Across the back of our mower's cutting head runs a beam that joins the head to the frame carrying it. Take the middle of the beam's top front edge as datum. The two end plates have their inner faces 600 mm to each side and are welded to the beam's ends. The hood's rear sheet is welded to its front face, and a 4.8 mm deck lies on its top. Two frame plates meet it from behind and below, with outer faces 234 mm either side of the middle.

Two M8 weld nuts, 14 mm square and 6.5 high, hang under the deck 35 mm behind the datum, at 73 and 176 mm to the left. The raised head swings close to the chassis, so stay within 55 mm front to back. Worst load: one end hits a stump at the full track pull of 3.5 kN, rearward. The skid on that end takes the hit, as far out as 660 mm from the middle and about 115 mm below the datum. 300 a year.

A closed section suits a load that can come at either end and from any side. I take square tube, 50.8 × 50.8 × 2 mm in S235, sawn to 1,200 mm. It fits the 55 mm limit and gives flat faces for the hood, deck and frame plates.

The stump load acts up to 426 mm outside the nearer frame plate: 3,500 × 426 is 1,490 N m. On a section modulus of about 5,770 mm³ that makes 258 MPa. The load also lies 90 mm below the tube's middle and twists it with 315 N m, which adds 33 MPa of shear. Together that is 265 MPa, above the yield of 235 MPa, so the tube alone would stay bent. The hood's sheet, welded along the front, shares the load, but by how much is still to be tested: it must take at least 12%. If it takes less, the tube's wall must be 3 mm, which brings the tube alone to 186 MPa.

The top wall has two 21 mm holes for the weld nuts. A 14 mm square nut measures 19.8 mm across its corners, so the deck can lie flat. No other machining is needed.

The part in CadQuery (millimetres):

```python
"""Head beam, drawn about its own centre: x points to the rear, y up and z to the left.

The brief's datum lies at (-25.4, 25.4, 0). BEAM_X, the beam's front face, and the bolts' (x, y) are measured from the machine's origin, with y to the right.
"""

import cadquery as cq

BOX_TUBE = 50.8
BOX_TUBE_R = 5
BEAM_WALL = 2
BEAM_X = -266
HEAD_Y = 600
GEN_COVER_BOLTS = [(-231, -176), (-231, -73)]

BEAM_HOLES, BEAM_HOLE_D = [(x - BEAM_X - BOX_TUBE / 2, -y) for x, y in GEN_COVER_BOLTS], 21


def box_tube(wall, length):
    inner = BOX_TUBE - 2 * wall
    bore = cq.Workplane().box(inner, inner, length).edges("|Z").fillet(BOX_TUBE_R - wall)
    return cq.Workplane().box(BOX_TUBE, BOX_TUBE, length).edges("|Z").fillet(BOX_TUBE_R).cut(bore)


def make_head_beam():
    holes = (
        cq.Workplane("XZ", origin=(0, BOX_TUBE / 2, 0))
        .pushPoints(BEAM_HOLES)
        .circle(BEAM_HOLE_D / 2)
        .extrude(5, both=True)
    )
    return box_tube(BEAM_WALL, 2 * HEAD_Y).cut(holes)  # room for two of the deck's weld nuts


result = make_head_beam()
```
